- Keeps water jets (IP65) and oil from passing between a connector's cast base and a machine panel, and along the screws.
- Base: flat underside 80 × 43 mm with 3.5 mm corners and a central opening of 53 × 36 mm.
- Panel: flat sheet with a central opening of 48 × 35 mm. Wires pass through it.
- Four M4 screws, on 70 × 32 mm about the same centre, clamp the joint. Their holes in the base are 4.5 mm, widening to 4.9 mm at the underside, and aren't sealed in any other way.
- The gasket mustn't show outside the base.
- −25 to +100 °C.
- 100,000 a year.

Water has two ways in: under the flange, and down the screw holes. A full-face gasket can close both with one flat piece. It is 1 mm NBR sheet, which stands oil, cut on a steel-rule die.

The outline follows the base 1 mm inside its edge, 78 × 41 mm with 2.5 mm corners. The window is 52 × 35 mm, so the long sides are 3 mm wide, and 2.5 mm of that lies under the casting. This is the narrowest sealing band round the opening; the ends have far more.

The 1 mm keeps the gasket hidden when it is squeezed. The ends spread most, with 12.5 mm under the casting. Rubber this wide and thin is stiff, about 100 MPa at 60 Shore, so the 12 kN or so that four M4 screws give squeezes it by about 0.1 mm. Rubber keeps its volume, so each end widens by 12.5 × 0.1 / 0.9 = 1.4 mm, about 0.7 mm of it outward. The other 0.3 mm covers the 0.25 mm by which the base can shift on its screws. Cut to the base's full 80 × 43 mm, the gasket would show by about 0.75 mm at the ends.

The screw holes are 3 mm for a 4 mm screw. At 3.8 mm the rubber would stretch over the thread's crests, but the root is only 3.1 mm across, so a groove about 0.3 mm deep would still wind past the rubber and could let water through. At 3 mm the rubber presses into the groove. At least 2.5 mm of rubber remains between a hole and the outer edge, enough to cut cleanly and to handle.

The model, in FreeCAD, shows the gasket unsqueezed.

```python
"""Flange gasket."""

import FreeCAD as App
import Part
from FreeCAD import Vector

WIDTH = 43
FLANGE_L = 80
FLANGE_R = 3.5
PANEL_HOLES = (70, 32)
OPENING = (52.4, 35.4, 2.5)
GASKET_T, GASKET_WINDOW, GASKET_HOLE_D = 1, (52, 35), 3  # its holes press into the grooves of the M4 threads
GASKET_INSET = 1  # from the base's edge, so that the squeezed rubber stays hidden


def rounded_plate(length, width, radius):
    plate = Part.makeBox(length, width, GASKET_T, Vector(-length / 2, -width / 2, 0))
    corners = [e for e in plate.Edges if e.BoundBox.ZLength > GASKET_T / 2]
    return plate.makeFillet(radius, corners)


gasket = rounded_plate(FLANGE_L - 2 * GASKET_INSET, WIDTH - 2 * GASKET_INSET, FLANGE_R - GASKET_INSET)
gasket = gasket.cut(rounded_plate(*GASKET_WINDOW, OPENING[2]))
for x in (-PANEL_HOLES[0] / 2, PANEL_HOLES[0] / 2):
    for y in (-PANEL_HOLES[1] / 2, PANEL_HOLES[1] / 2):
        gasket = gasket.cut(Part.makeCylinder(GASKET_HOLE_D / 2, GASKET_T, Vector(x, y, 0)))

result = gasket
Part.show(result)
```
